Two sliding cutter blades need a straight backbone between the end plates of a harvester's cutter bar. Datum: near plate's face at x = 0, blade side at z = 0, guide line at y = 0; millimetres.

- Far plate's face: x = −985. Both joints are permanent.
- A flat wear strip, y = −8 to 9.5, lies on the blade side from x = −982 and runs on through the near plate, so nothing may stand proud there.
- Seven guide screws cross it at x = −63, −213, −363, −513, −663, −813 and −938, with 4.96 mm shoulders that end 4.4 below the blade side and M4 threads beyond. Each screws into a 7 mm square M4 weld nut on the beam's back. They must stand square.
- Teeth start at y = −9; hide 2 of their length at most.
- A keeper's leg stands at y = 11.5.
- Soil pushes 200 N toward −z at mid-span, without permanent bend.
- Aim for under 0.8 kg. Soil and hose water.
- 100 a year.

A solid 20 × 10 mm bar would weigh 1.5 kg. Precision tube of the same outside with 1.5 mm walls weighs 0.6 kg, and S355 welds easily to the plates. It is sawn to 985 mm. Welding on the plates and nuts bows it, so it is then straightened, and painted only after that, with the blade side masked. That bare face gets food-grade grease before the strip goes on, against rust.

Soil bends it the weak way. Even with ends that give no help, the hole nearest mid-span sees 100 N × 472 mm / 168 mm³ = 281 MPa, under the 355 MPa yield.

The 20 mm width carries the strip and hides only 1 mm of the teeth. It also leaves 1.5 mm to the keeper's leg.

Guide holes are reamed to 5 mm through both walls in one pass, so the two holes line up. The shoulder stands in the blade-side wall with 0.04 mm of play, and the thread passes freely through the other into its weld nut. Each nut is welded on over a pin through both holes, which sets the screw square.

Under the strip, the blade side can't have a raised weld. Its edge at the near plate has a 1 mm bevel at 45°, which takes a seam that can be filed flush. At the far plate the strip stops 3 mm short, so a plain 1.5 mm fillet has room.

CAD program (CadQuery, mm):

```python
"""Beam. It starts at x = 0 and runs toward -x; z = 0 is the face that carries the blades."""

import cadquery as cq

EDGE = 0.3
GUIDE_X = -141
GUIDE_PITCH = 150
GUIDE_COUNT = 7
LAST_GUIDE_PITCH = 125
GUIDES = [GUIDE_X - min(k * GUIDE_PITCH, (GUIDE_COUNT - 2) * GUIDE_PITCH + LAST_GUIDE_PITCH) for k in range(GUIDE_COUNT)]
GUIDE_D = 5
NOSE_L = 72
FLANGE_T = 6
BEAM_L, BEAM_H, BEAM_T, BEAM_WALL, BEAM_R = 985, 20, 10, 1.5, 2  # precision tube behind the blades
WELD_BEVEL = 1  # at 45 degrees, for the flush seam between the beam's blade face and the flange
BEAM_X = -NOSE_L - FLANGE_T

bevel = (
    cq.Workplane("XZ")
    .polyline([(0, 0), (-WELD_BEVEL, 0), (0, -WELD_BEVEL)])
    .close()
    .extrude(BEAM_H / 2, both=True)
)

beam = (
    cq.Workplane("YZ", origin=(0, 0, -BEAM_T / 2))
    .rect(BEAM_H, BEAM_T)
    .extrude(-BEAM_L)
    .edges("|X")
    .fillet(BEAM_R)
    .faces("|X")
    .shell(-BEAM_WALL)
    .cut(bevel)
    .copyWorkplane(cq.Workplane("XY"))
    .pushPoints([(x - BEAM_X, 0) for x in GUIDES])
    .cskHole(GUIDE_D, GUIDE_D + 2 * EDGE, 90)
)

result = beam
```
